The fixed head of a rotary valve connects fourteen 1/16 in tubes to a sealing disc behind it, at 345 bar, with water and organic solvents. Measure from the rear face and the valve's axis, angles as seen from the front. The disc's 0.6 mm passages lie on an 8 mm circle, at 36 to 144° and 216 to 324° in 18° steps. Pins of 2.5 mm at 10° and 3 mm at 180° locate the disc, both at 7.4 mm radius. The head bolts to a 45 mm ring behind it with four M4 x 16 screws, at 18.25 mm radius and 0, 90, 180 and 270°; a 3 mm pin at 200° on that radius clocks it. Springs push on the rear with 2,850 N. Every tube needs a 10-32 UNF coned port, with its nut reached by spanner from the front. Make 500 a year.

Solvents wet this part under pressure, so it is solid 316: turned, then its ports milled and its rear face lapped.

The main problem is room for fourteen ports. In one row leaning 73°, the 4.1 mm core holes would start at 3.8 mm pitch and cut into each other. The ports therefore alternate between a steep row at 28° and a shallow one at 73°. Of the three cones between the 45 mm rim and a 19 mm flat, the outer and the inner one roughly face the two rows. The shallow angle is chosen so that a steep port stands square to a shallow one 126° round, and both are cut on one angle plate.

Each passage enters the rear face squarely, bends 2 mm in and runs to a 40° cone for the ferrule.

The head is 18 mm thick. The screws sit in counterbores 9.6 mm above the rear face, which leaves 6.4 mm of an M4 x 16 for the ring. Each carries 713 N. Two of them lie under nuts, which must come out first.

The part in FreeCAD (millimetres):

```python
"""Stator."""

import math
import FreeCAD as App
import Part
from FreeCAD import Vector

EDGE, LEAD = 0.4, 0.3  # lead-in chamfers of turned pieces and of holes
TIGHT = 0.01  # holes for pressed m6 dowels are reamed so much under size
VALVE_D = 45
STATOR_H = 18
STATOR_OUT = [(22.1, 0), (VALVE_D / 2, EDGE), (VALVE_D / 2, 3), (21, 10.3), (16.5, 14.3), (9.5, STATOR_H)]
BOLT_R, STATOR_SEAT = 18.25, 9.6
STATOR_SCREWS = (0, 90, 180, 270)
STATOR_PIN = 200
POSITIONS = 6
STEP = 18
COMMON = 36  # angle of the common inlet; the columns' ports follow it at each STEP, and the outlets lie opposite
PORTS = [half + COMMON + STEP * k for half in (0, 180) for k in range(POSITIONS + 1)]
STEEP, SQUARE_TO = 28, 7 * STEP  # the steep row of ports leans so far from the valve's axis
SHALLOW = math.degrees(math.atan(-1 / math.tan(math.radians(STEEP)) / math.cos(math.radians(SQUARE_TO))))
PORT_R = 4
PASSAGE_D = 0.6
KNEE_Z = 2
PORT_THREAD = 4.826
PORT_PITCH = 0.794
PORT_CORE = 4.1
PILOT_D = 1.65
PILOT_S = 4.3
CONE_S = 6.6
CONE_D = 3
CONE_ANGLE = 40
CONE_SLOPE = math.tan(math.radians(CONE_ANGLE / 2))
CONE_END = CONE_S + (CONE_D - PILOT_D) / 2 / CONE_SLOPE
THREAD_S = CONE_END + 1.5 * PORT_PITCH  # the tap's tip, 2.6 pitches past the thread of a seated nut: room for the tap's lead and for swaging
SEAL_PIN_D = 2.5
FACE_PINS = ((10, SEAL_PIN_D), (180, 3))
FACE_PIN_R = 7.4


def polar(r, angle):
    return r * math.cos(math.radians(angle)), r * math.sin(math.radians(angle))


def around(r, angles, z=0):
    return [Vector(*polar(r, a), z) for a in angles]


def section(outside):
    """Half the section of a turned piece, to revolve about z."""
    points = outside + [(0, outside[-1][1]), (0, outside[0][1])]
    return Part.Face(Part.makePolygon([Vector(x, 0, z) for x, z in points + points[:1]]))


def turned(outside):
    return section(outside).revolve(Vector(0, 0, 0), Vector(0, 0, 1), 360)


def port_lean(port):
    return STEEP if (port % 180 - COMMON) // STEP % 2 else SHALLOW


def port_frame(port):
    """In the stator: z runs out of the port, from the passage's knee."""
    turn = App.Rotation(Vector(0, 0, 1), port) * App.Rotation(Vector(0, 1, 0), port_lean(port))
    return App.Placement(Vector(*polar(PORT_R, port), KNEE_Z), turn)


STATOR_PINS = [(FACE_PIN_R, angle, d - TIGHT) for angle, d in FACE_PINS] + [(BOLT_R, STATOR_PIN, 3.05)]

port = turned([(PASSAGE_D / 2, 0), (PASSAGE_D / 2, PILOT_S), (PILOT_D / 2, PILOT_S), (PILOT_D / 2, CONE_S), (CONE_D / 2, CONE_END),
               (PORT_CORE / 2, CONE_END), (PORT_CORE / 2, THREAD_S), (PORT_THREAD / 2, THREAD_S), (PORT_THREAD / 2, 22)])

part = turned(STATOR_OUT)
for p in around(BOLT_R, STATOR_SCREWS):
    part = part.cut(Part.makeCylinder(2.15, STATOR_H, p))
    part = part.cut(Part.makeCylinder(3.65, STATOR_H - STATOR_SEAT, p + Vector(0, 0, STATOR_SEAT)))
for angle in PORTS:
    part = part.cut(port.transformed(port_frame(angle).toMatrix()))
for p in around(PORT_R, PORTS):
    part = part.cut(Part.makeCylinder(PASSAGE_D / 2 + 0.025, KNEE_Z + 0.4, p))
for r, angle, d in STATOR_PINS:
    p = Vector(*polar(r, angle), 0)
    part = part.cut(Part.makeCylinder(d / 2, 3.5, p))
    part = part.cut(Part.makeCone(d / 2 + LEAD, d / 2 - LEAD, 2 * LEAD, p))

result = part
Part.show(result)
```
